Under the clear overlay of a key panel we need a layer that sticks it to the plastic facet and lets the keys move. Datum: panel centre, x across, y up the slope. Follow the overlay's shield-shaped outline, about 69 wide and 42 high.

Two displays sit at (0, ±6); their lit digits fill 28.3 x 6.8 mm and must stay clear. Five embossed keys, 10 mm across, are at (0, -16.7) and (±23, ±6). The film round each must be free to dip about 0.25 mm when pressed. The facet has a 31.2 x 23 opening behind the displays, which this layer must bridge.

Drips and ethanol wipes must not creep in from the edge. We build 3,000 a year.

A polycarbonate film, 0.25 mm thick with adhesive on both faces, does all three jobs: it bonds, it bridges the opening, and its thickness is the depth into which the overlay can dip. Laser cutting needs no die at this volume.

The display windows are 28.6 x 7.8 mm, just clear of the digits, so as much film as possible stays bonded. The key holes are 11.2 mm across, which leaves a 0.6 mm free ring round each 10 mm key to flex.

Those holes leave narrow strips: 0.8 mm between the upper and lower keys at each side, and 1.2 mm between the bottom key and the display above it. The outer border is what keeps drips out. Its narrowest place is 1.6 mm, beside the two lower side keys, so that edge must be pressed down with care.

The model, in OpenSCAD:

```openscad
// Spacer. Adhesive on both faces; it leaves the film bare over the displays and free at the keys.

$fn = 96;

OVERLAY = [[0, -38.2, 34], [34.4, -5, 3], [33, 13, 2.5], [0, 20.8, 118], [-33, 13, 2.5], [-34.4, -5, 3]];  // corners and their radii
SPACER_T = 0.25;
ROW_Y = 6;
KEY_X = 23;
START_Y = -16.7;
DISPLAYS = [[0, ROW_Y], [0, -ROW_Y]];
KEYS = [[0, START_Y], [-KEY_X, ROW_Y], [KEY_X, ROW_Y], [-KEY_X, -ROW_Y], [KEY_X, -ROW_Y]];
KEY_ROOM = 11.2;  // in which the film flexes
SIGHT = [28.6, 7.8];
SIGHT_R = 0.6;
ARC_STEPS = 48;

function xy(c) = [c[0], c[1]];
function unit(v) = v / norm(v);

// Arc of radius r at corner p, between the directions u (in) and v (out)
function corner_arc(p, r, u, v) =
    let (
        turn = acos(u * v),
        centre = p + unit(v - u) * r / cos(turn / 2),
        start = atan2(u[1], u[0]) - 90
    )
    [for (i = [0 : ARC_STEPS])
        let (a = start + turn * i / ARC_STEPS)
        centre + r * [cos(a), sin(a)]];

// A convex face from corners [x, y, radius], counterclockwise
module rounded(corners) {
    n = len(corners);
    polygon([
        for (i = [0 : n - 1])
            let (
                p = xy(corners[i]),
                u = unit(p - xy(corners[(i + n - 1) % n])),
                v = unit(xy(corners[(i + 1) % n]) - p)
            )
            each corner_arc(p, corners[i][2], u, v)
    ]);
}

module spacer() {
    linear_extrude(height = SPACER_T)
        difference() {
            rounded(OVERLAY);
            for (p = DISPLAYS)
                translate(p)
                    offset(r = SIGHT_R)
                        square([SIGHT[0] - 2 * SIGHT_R, SIGHT[1] - 2 * SIGHT_R], center = true);
            for (p = KEYS)
                translate(p)
                    circle(r = KEY_ROOM / 2);
        }
}

spacer();
```
